The front door of a tape library hangs on pins at its left edge. At the foot, one pin is the pivot and a second one stops the door when it is fully open. Both are steel dowels, 8 mm across and 14 mm long. This part holds them in the door.

- It sits on the upper side of the door's folded foot, which is 1.5 mm steel with clearance holes for the dowels.
- The dowels are 28 mm apart and parallel. They point down into a fixed hinge plate that lies 3.1 to 7.1 mm below the part.
- Door with cartridges: about 12 kg.
- Abuse: someone pulls the open door with 100 N at its free edge, 428 mm from the pivot.
- The dowels must never work loose.
- The door is painted black after joining.

The abuse case decides everything. 100 N at 428 mm is 43 N m, and at 28 mm from the pivot that puts 1.5 kN on the stop dowel. The force acts about 4.8 mm below the block, so the dowel bends with 7.3 N m. That is 146 MPa in an 8 mm pin, and the 1.5 mm foot alone could never hold it upright.

A block 8 mm thick grips 7.5 mm of each dowel. The pressure at the hole's edge comes to roughly 200 MPa, still below the 235 MPa at which S235 yields. That steel also welds readily to the door, so no screw can loosen.

The plan is a plain slot shape, 45 x 17 mm, with 4.5 mm of steel round each hole. It is laser-cut, then reamed to 7.98 mm for a press fit, since a laser-cut hole isn't true enough for that. Tumbling takes off the burrs, and the paint goes on with the door's. Both holes are plugged for it and the dowels pressed in afterwards, since a coat of paint is thicker than the 0.02 mm that the press fit has to work with.

The model, in CadQuery:

```python
"""Door block. Welded into the door's foot; its two dowels are the lower pivot and the stop."""

import cadquery as cq

DOOR_SPAN = 28
DOOR_BLOCK_T = 8
DOWEL_D = 8

result = (
    cq.Workplane("XY")
    .center(DOOR_SPAN / 2, 0)
    .slot2D(DOOR_SPAN + 17, 17)
    .pushPoints([(-DOOR_SPAN / 2, 0), (DOOR_SPAN / 2, 0)])
    .circle((DOWEL_D - 0.02) / 2)
    .extrude(DOOR_BLOCK_T)
)
```
